- Two of these hold a 432 mm glass sphere from ahead and behind; eight a year. One part should serve both ends.
- Datum: the sphere's centre. Angles run from starboard over the top.
- Room along the hull: 145 to 170 mm from the centre, with a foam collar before it and shelf ends behind. Skin inside radius: 254 mm.
- Cushion: an endless rubber cord, 312 mm inside, 10 mm thick.
- Four stringers, 25 mm wide, with inner faces at radius 221.2, at 18°, 162°, 228° and 312°; M6 screws come in through them.
- Shelf screws, M6: (±95, −147.5) and (±40, 207.5) across and up.
- Threads wanted: M8 for the collar at radius 230, 90°, 210° and 330°; M8 for trim weights at (±55, −203); M12 for a sensor at radius 195, 335° on the fore cradle.
- A cable with a 19 mm plug passes at radius 215, 195°.
- Loads: 230 N up in the sea, 400 N down on deck.

Glass must never touch anything hard, so it rests on the rubber cord alone. The cord sits in a recess 332 mm across and 10 mm deep. Its centre is then √(161² + 150²) = 220 mm from the sphere's centre, so the sphere, of 216 mm radius, squeezes it by 1 mm. The 312 mm opening behind stays almost 4 mm off the glass.

HDPE is soft, doesn't corrode and weighs next to nothing in water. At 25 mm it fills the room between collar and shelves and takes edge threads for the M6 stringer screws. Notches 25.4 mm wide seat on the stringers' inner faces, with reliefs for the cutter's radius. The outer radius of 252 mm clears the skin by 2 mm.

Two 28 mm cable holes, one each side, let the same part face either way. It is routed from plate and drilled.

The model, in build123d:

```python
"""Sphere cradle. z points away from the sphere, from 0 on the face 145 mm off its centre; y points up.
x points to starboard on the aft cradle and to port on the fore one, so the sensor's angle is mirrored."""

from math import cos, hypot, radians, sin
from build123d import *

UNF = 12.7
PITCH = {3: 0.5, 4: 0.7, 5: 0.8, 6: 1, 8: 1.25, 10: 1.5, 12: 1.75, 16: 2, UNF: 1.27}
CLEAR = {3: 3.4, 4: 4.5, 5: 5.5, 6: 6.6, 8: 9, 10: 11, 12: 13}
UPPER_AZ = [18, 162]
LOWER_AZ = [228, 312]
RAIL_AZ = UPPER_AZ + LOWER_AZ
RAIL_W = 25
RAIL_H = 40
RAIL_R = 221.2
LEAD_PITCH = 110
STERN_SEAT_Z = -203
CRADLE_T = 25
CRADLE_R = 252
CUSHION_R = 161
CUSHION_D = 10
TRUNK_R, TRUNK_AZ, DEPTH_R, DEPTH_AZ = 215, 195, 195, 335
COLLAR_FOAM_BOLT_R = 230
SHELF_T = 15
MAST_SHELF, NAV_SHELF = (200, 110, 40), (-155, 210, 95)  # underside, width, half the pitch of the end screws
THIRDS = [90, 210, 330]


def polar(r, azimuth):
    return r * cos(radians(azimuth)), r * sin(radians(azimuth))


def facing(at, way):
    """A place whose z points along way."""
    return Location(Plane(at, z_dir=way))


def spots(points, z, way=1):
    return [facing((x, y, z), (0, 0, way)) for x, y in points]


def circle_of(r, azimuths, z, way=1):
    return spots([polar(r, a) for a in azimuths], z, way)


def radial(r, azimuths, z):
    return [facing((*polar(r, a), z), (*polar(1, a), 0)) for a in azimuths]


def corners(profile):
    """A profile's points as (r, z, radius of the arc that ends there), with the chamfers worked in."""
    out = []
    for before, point, after in zip([profile[-1], *profile], profile, [*profile[1:], profile[0]]):
        if len(point) < 4:
            out.append((*point, 0)[:3])
            continue
        for other in (before, after):
            share = point[3] / hypot(other[0] - point[0], other[1] - point[1])
            out.append((point[0] + (other[0] - point[0]) * share, point[1] + (other[1] - point[1]) * share, 0))
    return out


def half_section(profile):
    points = corners(profile)
    with BuildSketch(Plane.XZ) as sketch:
        with BuildLine():
            for a, b in zip([points[-1], *points], points):
                RadiusArc(a[:2], b[:2], -b[2]) if b[2] else Line(a[:2], b[:2])
        make_face()
    return sketch.sketch


def drill(places, d, depth, point=False, thread=None, sink=0, reamed=False):
    """Holes that go in along -z of each place. thread: (diameter, depth); sink: a countersink's diameter."""
    profile = [(0, -depth - (0.3 * d if point else 0)), (d / 2, -depth)]
    if thread and thread[1] < depth:
        profile += [(d / 2, -thread[1]), (thread[0] / 2, -thread[1])]
    elif thread:
        profile[1] = (thread[0] / 2, -depth)
    profile += [(d / 2, (d - sink) / 2), (sink / 2, 0)] if sink else [(profile[-1][0], 0)]
    bit = Solid.revolve(half_section([*profile, (0, 0)]).face(), 360, Axis.Z)
    with Locations(*places):
        add(bit, mode=Mode.SUBTRACT)


def tap(places, d, depth, through=False):
    drill(places, round(d - PITCH[d] + 0.01, 1), depth + (0 if through else 2.5 * PITCH[d]), not through, (d, depth))


def rail_notches(r, azimuths):
    """Notches that seat on the rails' inner faces, with reliefs for the cutter."""
    for a in azimuths:
        with Locations(Rot(0, 0, a) * Pos(r, 0)):
            Rectangle(2 * RAIL_H, RAIL_W + 0.4, align=(Align.MIN, Align.CENTER), mode=Mode.SUBTRACT)
            with Locations((5.5, 0)):
                SlotCenterToCenter(RAIL_W + 0.4, 11, rotation=90, mode=Mode.SUBTRACT)


UP = (Align.CENTER, Align.CENTER, Align.MIN)
LEAD_HOLES = [(s * LEAD_PITCH / 2, 0) for s in (-1, 1)]
STERN_STUDS = [(along, STERN_SEAT_Z) for along, _ in LEAD_HOLES]
SHELF_SCREWS = [(s * y, z + SHELF_T / 2) for z, _, y in (NAV_SHELF, MAST_SHELF) for s in (-1, 1)]

with BuildPart() as part:
    with BuildSketch():
        Circle(CRADLE_R)
        Circle(CUSHION_R - CUSHION_D / 2, mode=Mode.SUBTRACT)
        with Locations(polar(TRUNK_R, TRUNK_AZ), polar(TRUNK_R, 180 - TRUNK_AZ)):
            Circle(14, mode=Mode.SUBTRACT)
        rail_notches(RAIL_R, RAIL_AZ)
    extrude(amount=CRADLE_T)
    Cylinder(CUSHION_R + CUSHION_D / 2, CUSHION_D, align=UP, mode=Mode.SUBTRACT)
    drill(spots(SHELF_SCREWS, 0, -1), CLEAR[6], CRADLE_T)
    tap(circle_of(DEPTH_R, [180 - DEPTH_AZ], 0, -1), 12, CRADLE_T, through=True)
    tap(circle_of(COLLAR_FOAM_BOLT_R, THIRDS, 0, -1) + spots(STERN_STUDS, 0, -1), 8, CRADLE_T, through=True)
    tap(radial(RAIL_R, RAIL_AZ, CRADLE_T / 2), 6, 25)

result = part.part
```
